A fixed dish antenna on top of a satellite is a thin bowl with a shallow shell behind it. This part joins both at the centre and carries them on a pedestal.
- Datum: the inner face of the shell, on the dish's axis.
- Dish: a flat on its back, 120 mm across, lies 50 mm above the datum. Dish and shell each have an 8 mm hole on the axis.
- Pedestal flange: pressed against the outside of the 1.5 mm shell, with four M6 screws on a 76 mm circle. Shims there aim the dish.
- The air between dish and shell must escape during ascent.
- Load: 8 kg at 10 g, acting 90 mm from the flange.
- Eight a year.

The hub is a plain turned ring of 6061-T6, 50 mm high to fill the gap and 120 mm across to use the whole flat. Its end faces are bonded to dish and shell, so no screw head shows in the dish.

The load is 8 × 98 = 780 N at 90 mm, or 71 N·m. On the bonded ring that is about 0.4 MPa. When it acts along a diagonal of the four M6, the worst screw takes 71 / 0.076 = 0.93 kN; its thread is 14 mm deep.

A 50 mm bore takes out weight and still leaves 10 mm of metal inside the threads. It is also part of the vent: one 8 mm cross hole at mid-height leads air from the shell's cavity into the bore, and from there out through the centre holes. Without it the bond would seal the cavity.

The model, in build123d:

```python
"""Dish hub. Bonded between a top dish and its back shell, and screwed to the pedestal, where shims aim it."""

import math
from collections import namedtuple
from build123d import *

X = Vector(1, 0, 0)
Z = Vector(0, 0, 1)
ON_FLOOR = (Align.CENTER, Align.CENTER, Align.MIN)
PITCH = {3: 0.5, 4: 0.7, 5: 0.8, 6: 1.0, 8: 1.25, 10: 1.5, 16: 2.0}  # ISO metric coarse
OUTPUT_PCD = 76
DISH_FLAT = 60
DISH_VENT = 8
HUB_H = 50
HUB_BORE = 50


def frame(origin, z=Z, x=None):
    return Plane(origin, x_dir=x, z_dir=z).location


def polar(r, degrees):
    return r * math.cos(math.radians(degrees)), r * math.sin(math.radians(degrees))


def ring(pcd, count=4, start=45, centre=(0, 0)):
    return [(centre[0] + x, centre[1] + y) for x, y in (polar(pcd / 2, start + 360 * k / count) for k in range(count))]


Drilling = namedtuple("Drilling", "at along d depth tap tap_depth")


def drilled(at, along, d, depth):
    return Drilling(Vector(at), Vector(along), d, depth, 0, 0)


def tapped(at, along, size, depth):
    return Drilling(Vector(at), Vector(along), size - PITCH[size], depth + 3 * PITCH[size], size, depth)


def bore(holes):
    """Cuts drilled and tapped holes from the part that is being built."""
    sizes = [(hole, *size) for hole in holes for size in [(hole.d, hole.depth)] + [(hole.tap, hole.tap_depth)] * bool(hole.tap)]
    if sizes:
        add([frame(hole.at - hole.along, hole.along) * Cylinder(d / 2, depth + 1, align=ON_FLOOR, mode=Mode.PRIVATE) for hole, d, depth in sizes], mode=Mode.SUBTRACT)


def polygon(points, mode=Mode.ADD):
    turn = sum(a[0] * b[1] - a[1] * b[0] for a, b in zip(points, points[1:] + points[:1]))
    Polygon(*(points if turn > 0 else points[::-1]), align=None, mode=mode)


def chamfered(profile):
    """A turned profile of (r, z) or (r, z, chamfer) as plain corners."""
    corners = []
    for before, here, after in zip(profile[-1:] + profile[:-1], profile, profile[1:] + profile[:1]):
        for other in (before, after) if len(here) == 3 else (here,):
            share = here[2] / math.dist(here[:2], other[:2]) if len(here) == 3 else 0
            corners.append((here[0] + (other[0] - here[0]) * share, here[1] + (other[1] - here[1]) * share))
    return corners


DISH_HUB = [(HUB_BORE / 2, 0, 0.5), (DISH_FLAT, 0, 0.5), (DISH_FLAT, HUB_H, 0.5), (HUB_BORE / 2, HUB_H, 0.5)]
DISH_HUB_HOLES = [tapped((*p, 0), Z, 6, 14) for p in ring(OUTPUT_PCD)] + [drilled((DISH_FLAT, 0, HUB_H / 2), -X, DISH_VENT, DISH_FLAT - 20)]  # the last vents the shell
profile = DISH_HUB
holes = DISH_HUB_HOLES

with BuildPart() as part:
    with BuildSketch(Plane.XZ):
        polygon(chamfered(profile))
    revolve(axis=Axis.Z)
    bore(holes)

result = part.part
```
